Every door leaf of a food delivery cabinet turns on two of these, one at its top and one at its bottom, which makes 2,400 a year. Each is held on a 3 mm steel plate by an M5 x 12 screw, set in medium thread locker, through a 5.3 mm hole, and runs in a plastic bush of 8 mm bore, 7.5 mm long, with a 15 mm flange at the leaf's end; the lower flange must ride 1 mm clear of the plate, and the upper one lies 2 mm from it. The leaf weighs about 1.4 kg, and someone pushing it against its stop puts up to 200 N sideways on one bearing. Steam and cleaning water reach the place.

The leaf should come off by its screws alone, so the pin is separate from the plate and has its thread inside. It is turned from stainless 303, which stands the wet and cuts well, and is tapped M5 right through before parting off. One set-up makes it.

With a pin that is round all over, the leaf can't be relied on to come off that way: the pin is free to turn in its bush, so the thread locker can carry it round with the screw. The collar therefore has two flats 9 mm across, milled before parting off; they still leave the flange 0.5 mm to ride on outside the 8 mm bore. They take a spanner cut from 0.8 mm spring steel, its head at most 18 mm wide to pass the door's jamb. The pin is screwed on with its flats square to the shut door, so that the spanner goes in from outside.

A collar 11 mm in diameter and 1 mm high sits on the plate. The lower bush's flange rides on it, clear of the painted steel. Above it the pin is 7.96 mm in diameter.

The overall length is 10 mm. At the upper bearing the bush ends 9.5 mm from the plate, just where the pin's 0.5 mm chamfer begins, so the whole bore is carried.

The thread leaves a 1.5 mm wall. With 200 N at 4.75 mm above the collar, bending is about 23 MPa. The bush sees 200/(8 x 7.5) = 3.3 MPa.

CAD program (build123d, mm):

```python
"""Hinge pin."""

from build123d import *

CAB_H = 900
HINGE_PIN = 8
HINGE_PIN_L = 10
HINGE_COLLAR = (11, 1)
HINGE_FLATS = 9  # across the collar, for a spanner 0.8 thick
CUT, KEEP = Mode.SUBTRACT, Mode.INTERSECT


def holes(d, points, plane=Plane.XY):
    with Locations(*[plane.location * Pos(*p) for p in points]):
        Cylinder(d / 2, 3 * CAB_H, mode=CUT)


def outline(points, plane=Plane.XY):
    """A polygon; a third number on a corner is its radius."""
    if sum(a[0] * b[1] - a[1] * b[0] for a, b in zip(points, points[1:] + points[:1])) < 0:
        points = points[::-1]
    with BuildSketch(plane, mode=Mode.PRIVATE) as sketch:
        Polygon(*[p[:2] for p in points], align=None)
        for x, y, r in (p for p in points if len(p) == 3):
            fillet(sketch.vertices().sort_by_distance((x, y, 0))[0], r)
    return sketch.sketch


r, collar, seat = HINGE_PIN / 2 - 0.02, HINGE_COLLAR[0] / 2, HINGE_COLLAR[1]
with BuildPart() as pin:
    revolve(outline([(0, 0), (collar, 0), (collar, seat), (r, seat), (r, HINGE_PIN_L - 0.5), (r - 0.5, HINGE_PIN_L), (0, HINGE_PIN_L)], Plane.XZ).faces(), Axis.Z)
    holes(5, [(0, 0)])
    Box(HINGE_FLATS, 3 * collar, 3 * HINGE_PIN_L, mode=KEEP)  # the flats hold the pin while its screw is turned

result = pin.part
```
